The robot's four swivel castors are taller than the space under its chassis, so each stands up through a hole in it. Design the piece that carries a castor there and keeps floor dust out of the electronics. Heights are from the chassis plate's top face; the floor is 30 mm below it.

The hole is 83 mm wide and the plate 8 mm thick. The castor's top plate is 44 mm square with rounded corners, has M4 threads on a 34 mm square, and must be held at 28 mm. Twin wheels, 40 mm in diameter and 34 mm wide overall, trail 15 mm behind the swivel axis and turn right round.

The chassis ends 47 mm outward from that axis; on the other sides there is room. One castor carries up to 100 N, when a parcel leaves over its side. On the front pair a light shelf rests on top. We need 4,000 a year, and would rather not machine them.

A closed bell does both jobs: its roof carries the castor and its wall keeps the dust out. As 4,000 a year justify a die, it is cast in A380 with every hole cored, and nothing needs machining.

The castor bolts up under a 3 mm roof, whose upper face is flat for the shelf. The hollow follows what turns inside it. At its mouth the wheels sweep about 76 mm, and it is 78.6 mm wide there. Higher up it narrows to 62 mm, round the castor's plate.

A spigot 82 mm wide and 3 mm deep lies in the chassis hole, 0.5 mm clear all round. A 3 mm flange lies on the plate, with three ears for M4 screws 49 mm from the axis. These screws place the cup, as they have only 0.25 mm of play all round in their holes. No ear points outward, because one there would overhang the chassis edge. On that side the flange has a flat, where the gate is trimmed.

Walls of 2.5 to 3 mm, thinning to 1.5 mm at the spigot's rim, rounded corners and draft let the metal fill and the cup leave the die, which parts at the flange's underside.

CAD program (build123d, mm):

```python
"""Castor cup. Carries a castor, and shuts its well in the chassis, in which its spigot lies.

z = 0 is the floor under the wheels, and FLOOR_Z the chassis plate's top face. The swivel axis is z, and x points outward, to the chassis edge.
"""

import math
from build123d import *

FLOOR_Z = 30
CUP_DRAFT = 2
CASTOR_H = 58
CASTOR_PITCH = 34
CASTOR_WELL = 83
WELL_T, WELL_TOP_R, WELL_WAIST_Z, WELL_FLANGE_R, WELL_EAR_R, WELL_EAR_W, WELL_EARS = 3, 31, 38, 44, 49, 11, (80, 180, 280)  # the cups over the castors
WELL_TOP = CASTOR_H + WELL_T
CLEAR = {3: 3.4, 4: 4.5, 5: 5.5, 6: 6.6}
UP = (Align.CENTER, Align.CENTER, Align.MIN)
DOWN = (Align.CENTER, Align.CENTER, Align.MAX)


def four(x, y):
    return [(x, y), (-x, y), (-x, -y), (x, -y)]


def polar(r, angle):
    return r * math.cos(math.radians(angle)), r * math.sin(math.radians(angle))


def at_height(points, z):
    return [(x, y, z) for x, y in points]


WELL_SCREWS, CASTOR_SCREWS = [polar(WELL_EAR_R, angle) for angle in WELL_EARS], four(CASTOR_PITCH / 2, CASTOR_PITCH / 2)


def well_room():
    """The hollow in which a castor swivels."""
    mouth = CASTOR_WELL / 2 - 2.2
    with BuildPart() as room:
        with BuildSketch(Plane.XZ) as section:
            Polygon((0, FLOOR_Z - WELL_T), (mouth, FLOOR_Z - WELL_T), (mouth - 0.4, FLOOR_Z + 0.5), (WELL_TOP_R + 1, WELL_WAIST_Z), (WELL_TOP_R, CASTOR_H), (0, CASTOR_H), align=None)
            fillet([v for v in section.vertices() if v.X > 1 and v.Y > FLOOR_Z], 1)
        revolve(axis=Axis.Z)
    return room.part


def well_holes():
    with BuildPart() as holes:
        with Locations(at_height(WELL_SCREWS, FLOOR_Z) + at_height(CASTOR_SCREWS, CASTOR_H)):
            Cone(CLEAR[4] / 2, CLEAR[4] / 2 + 0.3, WELL_T, align=UP)
    return holes.part


spigot, flange, wall = CASTOR_WELL / 2 - 0.5, FLOOR_Z + WELL_T, WELL_TOP_R + 2.5
with BuildPart() as cup:
    with BuildSketch(Plane.XY.offset(FLOOR_Z)) as base:
        Circle(WELL_FLANGE_R)
        for ear in WELL_SCREWS:
            SlotCenterPoint((0.9 * ear[0], 0.9 * ear[1]), ear, WELL_EAR_W)
        fillet([v for v in base.vertices() if abs(math.hypot(v.X, v.Y) - WELL_FLANGE_R) < 0.01 and abs(v.Y) > 1], 3)
        with Locations((WELL_FLANGE_R, 0)):
            Rectangle(1, WELL_FLANGE_R, mode=Mode.SUBTRACT)  # a flat, where the gate is trimmed
    extrude(amount=WELL_T, taper=CUP_DRAFT)
    with Locations((0, 0, FLOOR_Z)):
        Cone(spigot - 0.2, spigot, WELL_T, align=DOWN)
    fillet([e for e in cup.edges().filter_by(GeomType.CIRCLE) if abs(e.radius - spigot) < 0.01], 0.5)
    with BuildSketch(Plane.XZ) as section:
        Polygon((0, flange), (spigot - 0.5, flange), (wall + 1.1, WELL_WAIST_Z + 1), (wall, WELL_TOP), (0, WELL_TOP), align=None)
        fillet([v for v in section.vertices() if v.X > 1 and v.Y > flange + 1], 2.5)
    revolve(axis=Axis.Z)
    add([well_room(), well_holes()], mode=Mode.SUBTRACT)

result = cup.part
```
